A servo drive lies dry inside a horizontal housing on a washed-down robot. Your part is the housing's round wall.

Take the inner face of the end plate as datum. The plate is 170 mm across and is welded to your front end. A half-round neck, also 170 mm outside, meets the upper half at a right angle; its axis lies in the datum face and crosses yours. At the back, a ring's shoulder stands 254 mm from the datum. The ring lines your mouth: its bore is 160.5 mm, it must keep at least 2 mm of wall, and it needs 0.1 mm a side to slip in.

The wall also sheds the drive's heat, up to 83 W, and stays tight under hot jets. Robots built a year: 80, with three housings each.

The ring decides the wall. It needs a bore of at least 160.5 + 2 × 2 + 0.2 = 164.7 mm inside a 170 mm outside, so the sheet can be no thicker than 2.65 mm. I use 2.5 mm, which leaves a 165 mm bore.

The material is 316L stainless steel, for the foam and for welding to plate, neck and ring. The tube is laser cut flat, rolled, and welded along its seam. The joint with the neck is then just a curve in the flat blank, and no saw cut through a thin round tube is needed.

The lower half runs the full 254 mm to the plate. The upper half is cut back along a 45 degree mitre, by 85 mm at the top, so two equal tubes meet without a step. A gap of 0.1 mm is left along the mitre for fit-up. The back end is square for the ring's weld.

CAD program (CadQuery, mm):

```python
"""Pod tube. z = 0 is the end plate's inner face; the tube runs back toward -z, and +y is up.

PLATE_X (the plate's outer face) and MOUTH_X (the ring's back face) count from a plane 50 mm in front of that inner face.
"""

import math
import cadquery as cq

POD_R = 85
POD_T = 2.5
PLATE_X = -35
PLATE_T = 15
MOUTH_X = -310
POD_RING_T = 6
TUBE_L = PLATE_X - PLATE_T - MOUTH_X - POD_RING_T
WELD_GAP = 0.1  # cut and spun edges are dressed to this at fit-up


def polar(r, degrees):
    return r * math.cos(math.radians(degrees)), r * math.sin(math.radians(degrees))


def mitre(degrees):
    """Where pod and neck meet, along either one, at an angle round it."""
    return POD_R * math.sin(math.radians(degrees)) + WELD_GAP


def square_cut(edge, beyond):
    """The waste past an edge that is cut square to a rolled sheet, over half a turn about z."""
    walls = []
    for a in range(-6, 187, 6):
        spots = [(POD_R - POD_T - 1, edge(a)), (POD_R + 1, edge(a)), (POD_R + 1, beyond), (POD_R - POD_T - 1, beyond)]
        walls.append(cq.Wire.makePolygon([cq.Vector(*polar(r, a), z) for r, z in spots], close=True))
    return cq.Solid.makeLoft(walls)


pod_tube = (
    cq.Workplane("XY")
    .circle(POD_R)
    .circle(POD_R - POD_T)
    .extrude(-TUBE_L)
    .cut(cq.Workplane(obj=square_cut(lambda a: -mitre(a), 20)))
)

result = pod_tube
```
